The tyre gives a small indoor robot its grip. With a parcel on the fork the two tyres carry only 1.7 N between them, yet must push hard enough to need a friction of up to 0.76 on desks and smooth floors.

The rim it sits on, measured from one side face:
- 44 mm in diameter and 9.4 mm wide
- a channel 0.6 mm deep with 45° sides, between flanges 1.6 mm wide
- two bars, 3 mm wide, across the channel on opposite sides

It must:
- hold the axle 26 to 28 mm above the floor
- stay on and not creep when a hand stalls the wheel at 0.18 N m
- go on by hand, without glue
- have no sharp tread edges

Quantity: 40,000 a year.

Grip at a very light load calls for soft natural rubber. It is compression moulded and parted round the middle of the tread, so both sides release.

The outside is 53.6 mm, which puts the axle 26.8 mm up, and a little more once the tyre is stretched. The rubber is moulded 5.3 mm thick over the flanges. The tread is plain and its edges have a 1.2 mm radius.

The bore is moulded 0.5 mm smaller on the radius than the rim. Fitted, it is stretched by 0.5/21.5 = 2.3%, which holds it without glue. An inner bead drops into the channel and stops it walking off sideways. A 0.5 mm chamfer at each side leads the bore over the flange.

Friction on the rim need not carry the stall: at a 21.5 mm radius it is 181/21.5 = 8.4 N. Two gaps in the bead, 3.1 mm wide, take the rim's 3 mm bars and drive the tyre positively.

The part in OpenSCAD (millimetres):

```openscad
// Tyre. Moulded under the rim's size, so that it grips; a chamfer leads it over the flange.

$fn = 192;

PLAY = 0.1;
TYRE_D = 53.6;
TYRE_EDGE_R = 1.2;
TYRE_STRETCH = 0.5;  // on the radius
RIM_D = 44;
RIM_W = 9.4;
// the tyre's inner bead lies between the rim's flanges and two keys
BEAD_H = 0.6;
FLANGE_W = 1.6;
KEY_W = 3;

eps = 0.1;
seat_r = RIM_D / 2 - TYRE_STRETCH;


// The tyre's band, with a chamfer at both ends of its bore.
module band() {
    rotate_extrude()
        hull() {
            polygon([
                [RIM_D / 2, 0],
                [RIM_D / 2, RIM_W],
                [seat_r, RIM_W - TYRE_STRETCH],
                [seat_r, TYRE_STRETCH]
            ]);
            for (z = [TYRE_EDGE_R, RIM_W - TYRE_EDGE_R])
                translate([TYRE_D / 2 - TYRE_EDGE_R, z])
                    circle(TYRE_EDGE_R);
        }
}


// The inner bead that fills the rim's channel; its flanks run on into the band by eps.
module bead() {
    rotate_extrude()
        polygon([
            [seat_r - BEAD_H, FLANGE_W + BEAD_H],
            [seat_r + eps, FLANGE_W - eps],
            [seat_r + eps, RIM_W - FLANGE_W + eps],
            [seat_r - BEAD_H, RIM_W - FLANGE_W - BEAD_H]
        ]);
}


// A bar across the rim, whose ends on +y and -y are the keys that drive the tyre.
module rim_keys(width) {
    translate([-width / 2, -RIM_D, 0])
        cube([width, 2 * RIM_D, RIM_W]);
}


union() {
    band();
    difference() {
        bead();
        rim_keys(KEY_W + PLAY);
    }
}
```
